- What people see of a toy spider from above: its rounded back. It also knocks the box's lid open.
- Datum: the tail end of the flat plate it sits on. The plate is 30 mm long, 14 mm wide at the tail and 23 mm at the front.
- The plate has two ribbed holes for 3.2 mm round bars, 20 mm forward of the tail and 5.2 mm to each side, 3.2 mm deep.
- Stored, the plate slopes up to the front at 39°. Nothing may then stand more than 23 mm above the tail, so that the spider is moving before it meets the lid.
- A careless hand may press on the back with 10 N.
- Keep it light: springs throw it upward.
- It comes off by hand.
- 20,000 a year.

Weight and looks both ask for a thin dome. It is an ABS shell, about 1.3 mm thick at the top, 32 mm wide at the front and 16 mm at the tail, so it hides the plate. A flat strip 15 mm wide runs along the back.

A full front, 7 mm high, would stand 31 x sin 39° + 7 x cos 39°, about 25 mm above the tail: too high. So the nose is cut back to a lip of 1.2 mm and rises from there at 30°. Its highest point is then about 20.5 mm above the tail.

Two pegs, 3.2 mm across and 3 mm long, push into the plate. Above each a post runs up to the roof, so the hand's push goes straight down into the plate and doesn't dent the shell.

Hollow, posts and pegs all face down. The injection mould parts at the lower rim and needs no slides, and no parting line crosses the back. But solid posts would be 3.6 mm thick where they meet the 1.3 mm roof; more than about 0.8 mm there shows, so two sink marks would mar the back. So each peg and post has a bore from below, which ends 5 mm above the rim. It tapers from 2.1 mm at its mouth to 2 mm, to draw off its core pin, and leaves walls of about 0.55 mm in the peg and 0.8 mm at the top of the post.

The part in build123d (millimetres):

```python
"""Abdomen."""

import math
from functools import cache
from build123d import *

PITCH = 8
GAP = 0.1                                # a small step: leans the nose back, makes the posts wider than the pegs, and tapers their bores
LEAD_IN = 0.4
BAR = 3.2
PLATE_LONG = 30
SHELL_WALL = 1.3
PEG_LONG = 3
SHELL_PEG_AT, SHELL_POST = (-20, 5.2), 5.7
POST_BORE, POST_BORE_TO = 2, 5           # cores each peg and post, so that the back doesn't sink; its end, above the rim
ABDOMEN_TOP = 15                         # width of the strip along its back
NOSE_AT, NOSE_LIP, NOSE_SLOPE = -31, 1.2, 30  # its front is cut back, so that the spider is under way before it meets the lid
ABDOMEN = ((-32, 32, 7), (-24, 31, 6.8), (-16, 28, 5.8), (-8, 23, 4.2), (0, 16, 1.8))  # along, width, height
HOLLOW_TAIL = (-3, 18.8, 2.7)            # the section at which its hollow ends
UP = (Align.CENTER, Align.CENTER, Align.MIN)
SHELL_PEGS = [(SHELL_PEG_AT[0], s * SHELL_PEG_AT[1]) for s in (1, -1)]


@cache
def peg():
    """Stands on z = 0, with a lead-in at its tip."""
    with BuildPart() as body:
        Cylinder(BAR / 2, PEG_LONG, align=UP)
        chamfer(body.edges().sort_by(Axis.Z)[-1], LEAD_IN)
    return body.part


def dome(rows, wall=0.0):
    """Lofts the abdomen, or the room inside it, through its sections: a flat back between two rounded flanks."""
    with BuildPart() as body:
        for x, wide, high in rows:
            foot, top, high = wide / 2 - 1.6 * wall, ABDOMEN_TOP / 2 - wall, high - wall
            with BuildSketch(Plane.YZ.offset(x)):
                with BuildLine():
                    Line((-foot, 0), (foot, 0))
                    Line((-top, high), (top, high))
                    for s in (1, -1):
                        ThreePointArc((s * foot, 0), (s * (top + 0.62 * (foot - top)), 0.62 * high), (s * top, high))
                make_face()
        loft()
        with BuildSketch(Plane.XZ):
            slope = math.radians(NOSE_SLOPE)
            lip = Vector(NOSE_AT + GAP + wall * math.tan(slope / 2), NOSE_LIP - wall)
            crest = lip + Vector(2 * PITCH, 0).rotate(Axis.Z, NOSE_SLOPE)
            Polygon((lip.X - GAP, lip.Y - NOSE_LIP), lip, crest, (PITCH, crest.Y), (PITCH, lip.Y - NOSE_LIP), align=None)
        extrude(amount=PLATE_LONG, both=True, mode=Mode.INTERSECT)
    return body.part


with BuildPart() as shell:
    add(dome(ABDOMEN))
    add(dome([*ABDOMEN[:-1], HOLLOW_TAIL], SHELL_WALL), mode=Mode.SUBTRACT)
    with Locations(*SHELL_PEGS):
        add(peg(), rotation=(180, 0, 0))
        Cone(BAR / 2 + GAP, BAR / 2 + 2 * GAP, SHELL_POST, align=UP)
        with Locations((0, 0, -PEG_LONG)):
            Cone((POST_BORE + GAP) / 2, POST_BORE / 2, PEG_LONG + POST_BORE_TO, align=UP, mode=Mode.SUBTRACT)

result = shell.part
```
